A soft vest closes with two chest belts. Each belt's tongue goes through a ring and hooks back on itself, and the ring hangs in a cloth tab sewn to the vest.

Tab and tongue are both 86 mm wide and 1 mm thick, and pull in opposite directions. A flap of 2 mm cloth, 88 mm wide, is sewn on the tongue's end and has to go through the ring with it. Allow 100 N in a belt, spread over the full width. The wearer threads the tongue by hand, perhaps with weak fingers, so it has to pass easily. The ring lies flat on the chest under the belt's end; keep it within 5 mm of thickness and free of anything that can catch cloth or skin. It meets sweat and is wiped with disinfectant. There are two in each vest, so 100 a year.

An oval of 4 mm stainless wire suits the sweat and the quantity: it is bent on simple tooling and tumbled smooth, with no weld. Its ends meet with a 0.4 mm gap in the middle of one long bar. On the vest as drawn, that bar carries the tongue, so the wire ends lie bare whenever the belt is open, and the tongue drags over them at each threading. The ring must be turned half round before the tab is sewn, so that the tab holds the open bar and always covers the gap.

That open bar sets the wire size. Each half carries 50 N along its 41 mm of straight wire, centred 26.5 mm from the top of the end bow, so the moment there is 1,325 N mm. On a straight 4 mm wire that would make 211 MPa. The bow's mean radius is only 6 mm, which raises it by a third to 281 MPa on the inner side, and the direct pull adds 4 MPa. That makes 285 MPa, against about 500 MPa yield for cold-drawn wire.

The bars are 12 mm apart between centres. With the tab's 1 mm of cloth round one of them, a 7 mm slot stays open for the tongue and its flap, which are 3 mm thick together. Along the middle of the slot the inside is 90 mm long, which leaves the 86 mm tongue 2 mm at each end, and the 88 mm flap just under 1 mm. The bars are straight for 82 mm, so the cloth folded round them runs 2 mm onto the bow at each end.

The model, in FreeCAD:

```python
"""Chest ring."""

import FreeCAD as App
import Part
from FreeCAD import Vector

RING_WIRE, RING_SPAN, RING_TUCK, RING_GAP = 4, 12, 2, 0.4  # drawn wire, yield 500 MPa: 285 on the inner side of the bows under 100 N in a belt
CHEST_WEB = 86
web = CHEST_WEB

half, bar = web / 2 - RING_TUCK, RING_SPAN / 2


def rod(x, z, length):
    return Part.makeCylinder(RING_WIRE / 2, length, Vector(x, 0, z))


def bow(z, axis):
    circle = Part.makeCircle(RING_WIRE / 2, Vector(bar, 0, z), Vector(0, 0, 1))
    return Part.Face(Part.Wire(circle)).revolve(Vector(0, 0, z), axis, 180)


loop = rod(bar, RING_GAP / 2, half - RING_GAP / 2).multiFuse([
    bow(half, Vector(0, -1, 0)),
    rod(-bar, -half, 2 * half),
    bow(-half, Vector(0, 1, 0)),
    rod(bar, -half, half - RING_GAP / 2),
]).removeSplitter()

result = loop
Part.show(result)
```
